On an incubator's front door, a housing holds the touch screen and its cover glass, and must come off for service by two screws. Sizes are from its centre on the door's 1 mm steel face. The door has two upright slots, 3 x 12.6 mm, at ±75 mm and 130 mm up. Two brackets take 2.9 mm screws from below, at ±75 mm and 12 mm off the door, just inside the lower wall. The cover glass is 194 x 274 x 2 mm. The screen's face is 154 x 86 mm, centred 35 mm up, and its body 166 x 102 mm, 12 mm deep in all; it gives off 4 W. A USB socket, 14 x 6.5 mm, faces right, 84 mm down. Spills and ethanol wipes are common. 3,000 a year.

The housing is an ABS shell, 200 x 280 x 24 mm, with 3 mm walls and 1° of draft.

The cover glass lies in a 2 mm recess with 0.5 mm of play a side, so the front is flush and easy to wipe. Behind it, a 155 x 87 mm window takes the screen's face. The screen's body then leaves 10 mm to the door for cables.

Two hooks on the back go through the slots with the housing held 4 mm low. It then slides up, and their noses catch behind the steel with 0.2 mm to spare. The two screws in the lower wall keep it up, in 8 mm counterbores, so they alone release it.

The 145 vent holes of 1.6 mm are also in the lower wall, where spills running down the front can't enter. Vents, USB opening and hooks need slides in the mould.

The model, in CadQuery:

```python
"""Display housing."""

import math

import cadquery as cq

T = 1
DISPLAY = (200, 280, 24)
DISPLAY_WALL = 3
PANE_T = 2
PANE, PANE_R, PANE_GAP = (DISPLAY[0] - 6, DISPLAY[1] - 6), 1.5, 0.5   # the gap is a side
SCREEN, SCREEN_UP, USB_DOWN = (154, 86), 35, 84
USB_HOLE = (6.5, 14)
DISPLAY_SCREWS = (-75, 75)
HOOK_Y, HOOK_NOSE = 136, 4                   # the housing's hooks slide up behind the door's skin
VENTS = [(4 * i - 57 + 2 * (j % 2), 7.6 + 2.2 * j) for j in range(5) for i in range(29)]


def slab(plane, origin, w, h, depth, r, taper=0):
    """A rectangle with rounded corners, extruded from the plane."""
    sketch = cq.Sketch().rect(w, h).vertices().fillet(r)
    return cq.Workplane(plane, origin=origin).placeSketch(sketch).extrude(depth, taper=taper)


def holes(y, d, at, reach):
    """Cutters for round holes through the wall at y."""
    return cq.Workplane("XZ", origin=(0, y + reach, 0)).pushPoints(at).circle(d / 2).extrude(2 * reach)


def display_room():
    w, h, d = DISPLAY
    room = slab("XY", (0, 0, 0), w - 2 * DISPLAY_WALL, h - 2 * DISPLAY_WALL, d - PANE_T - DISPLAY_WALL, 2, taper=1)
    return room.faces(">Z").edges().fillet(DISPLAY_WALL / 2)


w, h, d = DISPLAY
housing = (
    slab("XY", (0, 0, 0), w, h, d, 4, taper=1)
    .faces(">Z").edges().chamfer(1)
    .cut(display_room())
    .cut(slab("XY", (0, 0, d - PANE_T), PANE[0] + 2 * PANE_GAP, PANE[1] + 2 * PANE_GAP, PANE_T, PANE_R))
    .cut(slab("XY", (0, SCREEN_UP, d - 6), SCREEN[0] + 1, SCREEN[1] + 1, 6, 1))
)

draft = 2 * (d - 4) * math.tan(math.radians(0.6))
for x in DISPLAY_SCREWS:   # hooks
    stem = (
        cq.Workplane("XY", origin=(x, HOOK_Y - 3, d - 4))
        .rect(2.2, 9)
        .workplane(offset=4 - d)
        .rect(2.2 - draft, 9 - draft)
        .loft()
    )
    hook = (
        cq.Workplane("YZ", origin=(x - 0.9, 0, 0))
        .polyline([
            (HOOK_Y - 7.2, 0),
            (HOOK_Y, 0),
            (HOOK_Y, -T - 0.2),
            (HOOK_Y + HOOK_NOSE, -T - 0.6),
            (HOOK_Y + HOOK_NOSE, -5),
            (HOOK_Y - 7, -5),
        ])
        .close()
        .extrude(1.8)
    )
    housing = housing.union(stem).union(hook)

screws = [(x, d / 2) for x in DISPLAY_SCREWS]
result = (
    housing
    .cut(holes(-h / 2, 1.6, VENTS, 5))
    .cut(holes(-h / 2, 3.2, screws, 5))
    .cut(holes(-h / 2, 8, screws, 1.7))
    .cut(slab("YZ", (w / 2 - 5, -USB_DOWN, d / 2), USB_HOLE[1], USB_HOLE[0], 6, 1))
)
```
